Air at up to 8 bar drives this piston either way in a 22 mm bore, with 241 N at most, to move a gripper jaw. It sits on a 10 mm rod that has a 3 mm cross hole 3 mm to one side of the piston's middle. The end stops are flat faces 30 mm apart, and the stroke between them must be 14 mm.

It carries bought rings: a lip seal 22 x 16 x 2.4 mm, a split guide ring 22 x 19 x 4 mm and an O-ring 10 x 1.5 mm on the rod. A rubber stop ring 16 mm across and 2 mm thick, made for this gripper, is glued to each face. A thousand a year are needed.

The stops leave 30 - 14 = 16 mm. The piston takes 14 mm, and each rubber ring stands 1 mm out of a 1 mm recess. It is turned from 6061-T6, because it moves with the jaw, and all three ring grooves are cut in one chucking so that they run true to the bore.

The body is 21.7 mm across, so only the guide ring and seal touch the cylinder. The seal's groove lies 3 mm to one side of the middle, directly over the O-ring's, with 1.85 mm of wall between them.

The guide ring's groove lies 3 mm to the other side, over the cross hole. A 3 x 16 mm spring pin through piston and rod is then covered by the ring and cannot reach the bore. At 241 N it presses on the aluminium with about 13 MPa.

CAD program (CadQuery, mm):

```python
"""Piston."""

import cadquery as cq

LEAD = 0.3  # lead-in of small seats
CORD_DEPTH = 1.15
CORD_GROOVE = 2.0
BORE = 22
ROD = 10
PISTON_D, PISTON_L = 21.7, 14
PISTON_STEP = 3  # seals lie this far to one side of the middle, wear ring and pin to the other
PISTON_SEAL_D = 16
PISTON_SEAL_GROOVE = 2.6
WEAR_D = 19
WEAR_GROOVE = 4.2
PIN_D = 3
BUMPER_D = 16
BUMPER_SEAT = 1


def ring(inner, outer, middle, width):
    """A ring or groove about Z."""
    return (
        cq.Workplane("XZ")
        .moveTo((inner + outer) / 4, middle)
        .rect((outer - inner) / 2, width)
        .revolve(360, (0, 0, 0), (0, 1, 0))
    )


piston = (
    cq.Workplane("XY")
    .cylinder(PISTON_L, PISTON_D / 2)
    .edges("%CIRCLE")
    .chamfer(LEAD)
    .faces(">Z")
    .workplane()
    .cboreHole(ROD, BUMPER_D, BUMPER_SEAT)
    .faces("<Z")
    .workplane()
    .hole(BUMPER_D, BUMPER_SEAT)
    .edges(cq.selectors.RadiusNthSelector(0))
    .chamfer(LEAD)
)

piston = (
    piston.cut(ring(PISTON_SEAL_D, BORE, PISTON_STEP, PISTON_SEAL_GROOVE))
    .cut(ring(WEAR_D, BORE, -PISTON_STEP, WEAR_GROOVE))
    .cut(ring(0, ROD + 2 * CORD_DEPTH, PISTON_STEP, CORD_GROOVE))
)

pin_hole = (
    cq.Workplane("XZ", origin=(0, 0, -PISTON_STEP))
    .circle(PIN_D / 2)
    .extrude(BORE / 2, both=True)
)

result = piston.cut(pin_hole)
```
